A robot's soldering iron gives a little when its tip lands. The holder grips the iron and rides on a small linear guide. Datum: the iron's axis and its tip; z runs up the iron.

- Iron: round handle, 16 mm, to be gripped between z 68 and 178; below that the tip's nut covers it. It must slide and turn for setting, then hold firmly without dents.
- Guide block: face at x −24, M3 threads at y ±7.5, z 104.5 and 114.5.
- A 4 mm thick arm for the wire needle shares those four screws, on the side away from the guide.
- Return spring: 4 mm outside, axis at x −20, y 0, its lower end at z 121. A 2.5 mm pin inside it ends at z 126 and stops the holder after 5 mm.
- Spring force: up to 6.5 N.
- Warm, with flux fumes.
- Yearly need: 200.

The handle must not be dented, so a set screw on it is out. A split bore drawn shut by one M4 screw grips all round. I mill the piece from aluminium 6061-T6 as an L: a clamp 14 mm high, and an upright plate for the guide block.

The 16 mm bore is reamed, with a chamfered mouth. A 1.5 mm slit runs from it to the open end, and the M4 screw crosses the slit 12.5 mm from the iron's axis, close to the bore. The clamp is 24 mm wide, which leaves 4 mm of wall on each side.

The upright is 7.5 mm thick because the spring sits in its top edge: a 4.5 mm hole, 3 mm deep, leaves at least 1.25 mm of wall. The hole's floor at z 121 also meets the pin after 5 mm, so it is the upper stop. The four M3 holes go straight through, and the same screws hold the needle's arm.

CAD program (FreeCAD, mm):

```python
"""Iron holder. The solid's origin is on the iron's axis at the holder's foot, 86 mm above the tip."""

import FreeCAD as App
import Part
from FreeCAD import Vector


def grid(us, vs):
    return [(u, v) for u in us for v in vs]


def both(half, middle=0):
    return (middle - half, middle + half)


TOP, LEFT, BACK, FRONT = Vector(0, 0, 1), Vector(-1, 0, 0), Vector(0, 1, 0), Vector(0, -1, 0)
CLEAR = {2: 2.4, 3: 3.4, 4: 4.5, 5: 5.5, 6: 6.6, 8: 9}
LEAD_IN = 0.5
GUIDES = {  # rail width, height, hole pitch, seat of the screw; block width, length, underside, top, holes along, across, thread depth
    15: (15, 10, 40, 5.5, 32, 42, 4, 16, 20, 25, 4),
    12: (12, 8, 25, 3.5, 27, 45, 3, 13, 20, 20, 3.5),
    9: (9, 6.5, 20, 3, 20, 29, 2, 10, 10, 15, 3)}
IRON_D = 16
MOUNT_HALF = 12
PINCH_X = 12.5
SLIT = 1.5
DROP_XS = (-28, -18)
ARC_T = 6
ARM_X = DROP_XS[0] - ARC_T
IRON_BLOCK_Z = 109.5
HOLDER_X, HOLDER_T, HOLDER_ZS, HOLDER_SCREWS = ARM_X + GUIDES[9][7], 7.5, (86, 100, 124), grid(both(7.5), both(5, IRON_BLOCK_Z))
IRON_SPRING_X = -20
IRON_SPRING_ZS = (121, 143)
CENTRE = [(0, 0)]


def moved(points, du, dv=0):
    return [(u + du, v + dv) for u, v in points]


def spots(side, level, points):
    """Places on the face that looks to `side`; a point gives the two other coordinates in the order x, y, z."""
    return [Vector(level, u, v) if side.x else Vector(u, level, v) if side.y else Vector(u, v, level) for u, v in points]


def holes(side, level, points, d, depth):
    return [Part.makeCylinder(d / 2, depth, p, -side) for p in spots(side, level, points)]


def tapped(side, level, points, m, depth):
    return holes(side, level, points, m, depth)


def seats(side, level, points, d, depth, lead_in=LEAD_IN):
    """Bores with a chamfered mouth."""
    mouths = [Part.makeCone(d / 2 + lead_in, d / 2, lead_in, p, -side) for p in spots(side, level, points)]
    return holes(side, level, points, d, depth) + mouths


def pinch(bore, zs):
    """A bore with a slit, drawn shut by an M4 screw."""
    screw = [(PINCH_X, sum(zs) / 2)]
    slit = Part.makeBox(20, SLIT, zs[1] - zs[0], Vector(0, -SLIT / 2, zs[0]))
    return (seats(TOP, zs[1], CENTRE, bore, zs[1] - zs[0])
            + [slit]
            + holes(FRONT, -MOUNT_HALF, screw, CLEAR[4], MOUNT_HALF)
            + tapped(BACK, MOUNT_HALF, screw, 4, MOUNT_HALF))


foot, ring, top = (z - HOLDER_ZS[0] for z in HOLDER_ZS)
corners = [(HOLDER_X, foot), (18, foot), (18, ring), (HOLDER_X + HOLDER_T, ring), (HOLDER_X + HOLDER_T, top), (HOLDER_X, top)]
profile = Part.makePolygon([Vector(x, -MOUNT_HALF, z) for x, z in corners + corners[:1]])
part = Part.Face(profile).extrude(Vector(0, 2 * MOUNT_HALF, 0))

cuts = pinch(IRON_D, (foot, ring))
cuts += holes(LEFT, HOLDER_X, moved(HOLDER_SCREWS, 0, -HOLDER_ZS[0]), CLEAR[3], HOLDER_T)
cuts += holes(TOP, top, [(IRON_SPRING_X, 0)], 4.5, HOLDER_ZS[2] - IRON_SPRING_ZS[0])
for tool in cuts:
    part = part.cut(tool)

result = part.removeSplitter()
Part.show(result)
```
